- Insulates two groups of windings from each other on a small drive transformer in a mains power supply.
- Inside it: a finished low-voltage winding, 7.4 x 6.6 mm over its outside with 1.1 mm corners, on an upright former. Datum: the former's lower cheek; the upper cheek is 9.0 mm above it.
- Outside it: windings at the potential of the rectified mains, about 310 V, wound directly on this part under tension.
- Up to 0.6 mm of thickness is free on each side before the outer windings no longer fit the core's window.
- No gap may be left at either cheek.
- Air round the transformer is up to 58 °C.
- 200 a year.

The barrier has to follow a wound coil and stay thin, which rules out a moulded sleeve; that couldn't pass over the former's cheeks either. I wind it from polyester tape.

Five layers build up 0.3 mm, half of what the core's window allows. With several layers, a pinhole or nick in one is covered by the others. The tape is 9.0 mm wide, the full distance between the cheeks, so no wire of the next winding can slip down past its edge.

The tape alone doesn't make the transformer safe. The windings on both sides of it reach the cheeks, so the path along the surface from one to the other, round the tape's edge, is only 0.3 mm; between 220 V mains and a low-voltage side that people can touch at the computer's sockets it should be about 5 mm. Bare margins of 2.5 mm at each cheek would leave just 4 mm for wire, so I ask the designer of the two mains-side windings to wind them in triple-insulated wire, about 0.2 mm thicker than its conductor, with the insulation kept whole out to the former's pins. That wire carries the safety insulation itself, right up to the cheeks, so the tape needs no margins and keeps its full width. To fit the core's window, the two windings keep to heights of 1.0 and 0.8 mm: at most two layers with a 0.3 mm conductor in the first, and one layer with a 0.6 mm conductor in the second. Until the triple-insulated wire is specified for both, no transformer may be made.

Over the tape the coil measures 8.0 x 7.2 mm with 1.4 mm corners, a smooth seat for the mains-side wire. One turn is about 27 mm long, so a barrier takes some 135 mm of tape.

CAD program (build123d, mm):

```python
"""Driver barrier."""

from build123d import *

EI16 = dict(e=(4.8, 16, 12.4), leg=4, window=(12, 10.4), yoke=2, seat=3, cheek=14.5, wall=0.6, rail=(3, 17), room=9, builds=(0.5, 0.3, 1, 0.8, 0.2))
BOBBIN_PLAY = 0.4


def bobbin_section(build, e, leg, wall, **_):
    """The bobbin's tube with so much wound on it."""
    grown = BOBBIN_PLAY + 2 * (wall + build)
    with BuildSketch() as section:
        RectangleRounded(e[0] + grown, leg + grown, wall + build)
    return section.sketch


size = EI16
layer = 1

with BuildPart() as winding:
    with BuildSketch():
        add(bobbin_section(sum(size["builds"][:layer + 1]), **size))
        add(bobbin_section(sum(size["builds"][:layer]), **size), mode=Mode.SUBTRACT)
    extrude(amount=size["room"])

result = winding.part
```
